Two 5 mm shafts in line have to turn as one: a stepper motor's and a 520 mm cross shaft that drives the far side of an engraver's gantry. Take the motor shaft's end as datum; the cross shaft starts 1 mm beyond it. Both have flats 2 mm from the axis, the motor's running back from its end and the other's from 2 to 8 mm along the cross shaft. A pulley on the motor shaft ends 8 mm before the datum, and the rail's top lies 9.85 mm below the axis. The joint carries up to 0.42 N m, reversing, at 300 rpm, and must have no play. The cross shaft's far end has its own bearing. 3,000 a year.

Play here would show as a crooked gantry at every reversal, so the coupler is a plain rigid sleeve. The slim cross shaft bends easily over its 520 mm and takes up small misalignment, which makes a flexible coupler needless.

It is turned from 6061-T6 bar, 14 mm in diameter and 16 mm long, with a 5 mm reamed bore. Each shaft enters by 7.5 mm, and the sleeve stays 0.5 mm clear of the pulley. The 7 mm radius leaves 2.85 mm above the rail.

One M3 set screw holds each shaft, 3.5 mm from the sleeve's end, which puts it 4 mm along each shaft and on its flat. The 4.5 mm wall gives the screw nine turns of thread. Both screws stand on the same side, so they are tightened from above without turning the shaft.

CAD program (CadQuery, mm):

```python
"""Coupler. z = 0 is its end next to the pulley, 7.5 mm before the motor shaft's end; z runs toward the cross shaft, and +y is up."""

import cadquery as cq

LEAD_IN = 0.3
SHAFT_D = 5
COUPLER_D, COUPLER_L, COUPLER_SCREW = 14, 16, 3.5

coupler = (
    cq.Workplane("XY")
    .circle(COUPLER_D / 2)
    .circle(SHAFT_D / 2)
    .extrude(COUPLER_L)
    .edges("%CIRCLE")
    .chamfer(LEAD_IN)
)
screws = (
    cq.Workplane("XZ")
    .pushPoints([(0, z) for z in (COUPLER_SCREW, COUPLER_L - COUPLER_SCREW)])
    .circle(3 / 2)
    .extrude(-COUPLER_D)
)

result = coupler.cut(screws)
```
